Between a coil spring and the lower ball bearing of a vacuum pump's spindle goes a part that passes on 84 N of preload and slides a few tenths of a millimetre as the spring lifts the spindle. The spring is 25 mm outside and 20 mm inside; the bearing above it is 26 mm across and may be touched only on its outer ring, outside 21 mm diameter, while a nut 15 mm across its corners turns at 48,000 rpm through the middle. There are 2 mm between spring and bearing, and on assembly the part must pass two O-rings that narrow the 26.2 mm housing bore to 25.6 mm; yearly need 1,000, in vacuum with no plating allowed.

The load is small: 84 N on the contact ring is under 1 MPa. Clearances settle the shape, and bare 304 suits the vacuum. It is a plain lathe part, tumbled to take off the burrs.

- The flange is 25 mm across and 2 mm thick. It covers the spring's wire and passes the O-rings with 0.3 mm to spare all round.
- A recess 21 mm across and 0.5 mm deep in the top face keeps it off everything but the bearing's outer ring.
- A 19.6 mm collar reaches 3 mm down into the spring. It keeps the flange in line with the spring on the way past the O-rings.
- The bore is 17.6 mm, which leaves 1.3 mm to the corners of the spinning nut and a 1 mm wall in the collar.

CAD program (OpenSCAD, mm):

```openscad
// Thrust ring. Centred in the spring, it passes clear of the O-rings, and stays within the housing bore when the spring is free.

$fn = 96;

SPRING_D = 25;
THRUST_T = 2;
THRUST_RELIEF = 21;
THRUST_SPIGOT = [19.6, 3];  // diameter, length
THRUST_BORE = 17.6;
CHAMFER = 0.3;

module section() {
    polygon([
        // outside, from the spigot's end up
        [THRUST_SPIGOT[0] / 2 - CHAMFER, -THRUST_SPIGOT[1]],
        [THRUST_SPIGOT[0] / 2, -THRUST_SPIGOT[1] + CHAMFER],
        [THRUST_SPIGOT[0] / 2, 0],
        [SPRING_D / 2 - CHAMFER, 0],
        [SPRING_D / 2, CHAMFER],
        [SPRING_D / 2, THRUST_T],
        // inside, from the relief down
        [THRUST_RELIEF / 2, THRUST_T],
        [THRUST_RELIEF / 2, THRUST_T - 0.5],
        [THRUST_BORE / 2, THRUST_T - 0.5],
        [THRUST_BORE / 2, -THRUST_SPIGOT[1]]
    ]);
}

rotate_extrude() section();
```
